Each rear wheel of a pool cleaner needs its outer face closed, so that weed and fingers stay away from the axle's end screw, yet a repairer must reach that screw in a minute. The rim offers a recess 118.5 mm across and 2.2 mm deep. Six round lobes of 6.25 mm radius stand in it, evenly spaced on a 57.5 mm radius with one on +x (seen from outside, x runs right and y up), and some hold the rim's own screws. Measured from the wheel's centre, a 25 mm hole lies in the middle, where the head of the axle's screw comes within 4.45 mm of the recess's floor, and a 10 mm pocket at (13, −18) has its seat 3.5 mm below the recess, with a pilot for a 2.9 mm screw. Sun, chlorine and knocks against pool walls are to be expected; 8,000 are needed a year.

The cover carries no drive, so a flat disc is enough. I mould it in ASA, which stands up to sun.

It is 118 mm across and 2.2 mm thick, level with the rim, so nothing stands out to catch on a wall. Six notches clear the lobes by 0.25 mm. The lobes stop the disc from turning and leave the rim's screws in reach, so a single screw can hold it.

At that screw the disc thickens into a boss that drops 3.5 mm into the pocket. The head sits in a well 3.7 mm deep, below the face, with 2 mm of plastic under it. The outer edges have a 0.8 mm chamfer.

The mould feeds the disc at the middle of its back, through a small pad. The pad is 3.5 mm long and ends 0.95 mm short of the axle screw's head, so the sprue must be cut off level with it. The scar there then stands free in the 25 mm hole and cannot hold the cover off its seat.

CAD program (build123d, mm):

```python
"""Hub cover. z runs outward along the wheel's axis from the robot's middle plane; the cover's outer face lies at z = 220."""

import math
from build123d import *

BIG, SMALL = 4.2, 2.9  # thread-forming screws ST4.2 and ST2.9
CLEAR = {BIG: 4.5, SMALL: 3.2}
TYRE_Y = (186, 220)
COVER_R = 59
NOTCH_R = 6.5
NOTCH_CIRCLE_R = 57.5
COVER_SCREW = (13, -18)
COVER_BOSS_L = 3.5
LID_WALL = 2.2
DOWN = (Align.CENTER, Align.CENTER, Align.MAX)


def outline(corners, inset=0.0, z=0.0, plane=Plane.XY):
    """A face through corners (x, y) or (x, y, radius), moved inward by inset, at height z over the plane."""
    points = [Vector(c[0], c[1]) for c in corners]
    sense = math.copysign(1, sum(a.cross(b).Z for a, b in zip(points, points[1:] + points[:1])))
    bends = []
    for k, corner in enumerate(corners):
        a, b = (points[k] - points[k - 1]).normalized(), (points[(k + 1) % len(points)] - points[k]).normalized()
        turn = sense * math.atan2(a.cross(b).Z, a.dot(b))
        inward, convex = Vector(-a.Y - b.Y, a.X + b.X).normalized() * sense, math.copysign(1, turn)
        tip = points[k] + inward * (inset / math.cos(turn / 2)) + Vector(0, 0, z)
        radius = max(corner[2] - inset * convex, 0.3) if len(corner) > 2 and corner[2] else 0
        run = radius * math.tan(abs(turn) / 2)
        bends.append((tip - a * run, tip + inward * (convex * radius * (1 / math.cos(turn / 2) - 1)), tip + b * run))
    edges = []
    for bend, following in zip(bends, bends[1:] + bends[:1]):
        if (bend[0] - bend[2]).length > 1e-6:
            edges.append(Edge.make_three_point_arc(*bend))
        if (bend[2] - following[0]).length > 1e-6:
            edges.append(Edge.make_line(bend[2], following[0]))
    return Face(Wire(edges)).moved(plane.location)


def section(corners):
    """A half section (radius, z), to revolve about Z."""
    return outline(corners, plane=Plane.XZ)


def turned(corners):
    return Solid.revolve(section(corners), 360, Axis.Z)


def cover_plan(play):
    """The hub cover's outline, with its six notches."""
    with BuildSketch() as plan:
        Circle(COVER_R + play)
        with PolarLocations(NOTCH_CIRCLE_R, 6):
            Circle(NOTCH_R - play, mode=Mode.SUBTRACT)
    return plan.sketch.face()


face = TYRE_Y[1]
plan = cover_plan(0)
with BuildPart() as cover:
    extrude(plan.moved(Pos(0, 0, face - LID_WALL)), LID_WALL, dir=(0, 0, 1))
    chamfer(cover.edges().group_by(Axis.Z)[-1], 0.8)
    with Locations((0, 0, face - LID_WALL)):  # the sprue is cut off at this pad, which stands free in the rim's centre hole
        Cone(1.8, 2, COVER_BOSS_L, align=DOWN)
    with Locations(COVER_SCREW):
        add(turned([(0, face - LID_WALL - COVER_BOSS_L), (4.75, face - LID_WALL - COVER_BOSS_L), (4.9, face - 1), (0, face - 1)]))
        add(turned([(0, face - 8), (CLEAR[SMALL] / 2, face - 8), (CLEAR[SMALL] / 2, face - 3.7), (3.3, face - 3.7), (3.5, face), (0, face)]), mode=Mode.SUBTRACT)

result = cover.part
```
